Two of these guide a busway plug onto its busway, one along each side, and then keep it centred within 0.5 mm either way. The busway's front is 240 wide, with edges turned back 20. The plug's flat back comes to rest on that front. Its contacts meet live bars 23 before it is home, so it must be centred by then, even if it was offered up 5 off centre.

Measured along the busway from the plug's middle, an earth contact begins at 209, at one end of each side. Bolt heads on the plug's back begin 167 from the busway's centre plane. The plug weighs 26.6 kg and may hang sideways on one rail while its handle is pulled with 200 N: 261 + 200 = 461 N. It is used in dry rooms. Plan for 2,400 a year.

The rail is a long angle with a flared edge, laser cut and bent from 2 mm DC01 steel. One flange, 26 mm wide, lies flat on the plug's back for spot welding, and the rail is powder coated with the box.

The other leg stands 0.5 mm outside the busway's edge. It is straight for 38 mm, so the plug is centred 15 mm before its contacts reach the bars. From there it flares to a depth of 50 mm, and its tip stands 5.6 mm outside the edge, which catches a plug that is 5 mm off.

The side load acts at most 20 mm from the back, where the busway's edge ends. Spread along the rail, it bends the leg's root with 461 x 20 / (410 x 2²/6) = 34 MPa, which this steel takes easily.

At 410 mm long, the rail ends 4 mm short of the earth contact. Both ends are alike, so one part turned round serves both sides.

The model, in OpenSCAD:

```openscad
// Rail.

$fn = 96;

PAN_T = 2;
BACK = 50;  // height of the back on its rails
RAIL_L = 410;

m = PAN_T / 2;

function way(a, b) = (b - a) / norm(b - a);
function left(v) = [-v.y, v.x];

// One edge of a strip: the centre line moved d to its left, with arcs of a centre radius at its corners.
function edge(points, radius, d) =
    let (
        last = len(points) - 1,
        ways = [for (i = [0 : last - 1]) way(points[i], points[i + 1])]
    )
    [
        points[0] + d * left(ways[0]),
        for (i = [1 : last - 1])
            let (
                before = ways[i - 1],
                after = ways[i],
                turn = atan2(cross(before, after), before * after),
                bend = sign(turn) * radius,
                setback = radius * tan(abs(turn) / 2),
                centre = points[i] - before * setback + bend * left(before),
                heading = atan2(before.y, before.x),
                steps = ceil($fn * abs(turn) / 360)
            )
            for (k = [0 : steps])
                let (h = heading + turn * k / steps)
                centre + (bend - d) * [sin(h), -cos(h)],
        points[last] + d * left(ways[last - 1])
    ];

// A strip bent along a centre line in the XZ plane, from start to end across it; inside radius t.
module bent(points, t, start, end) {
    one = edge(points, t + t / 2, t / 2);
    other = edge(points, t + t / 2, -t / 2);
    rotate([90, 0, 0])
        translate([0, 0, start])
            linear_extrude(end - start)
                polygon(concat(one, [for (i = [len(other) - 1 : -1 : 0]) other[i]]));
}

bent([[26, -m], [m, -m], [m, 12 - BACK], [m + 5, 0.4 - BACK]], PAN_T, -RAIL_L / 2, RAIL_L / 2);
```
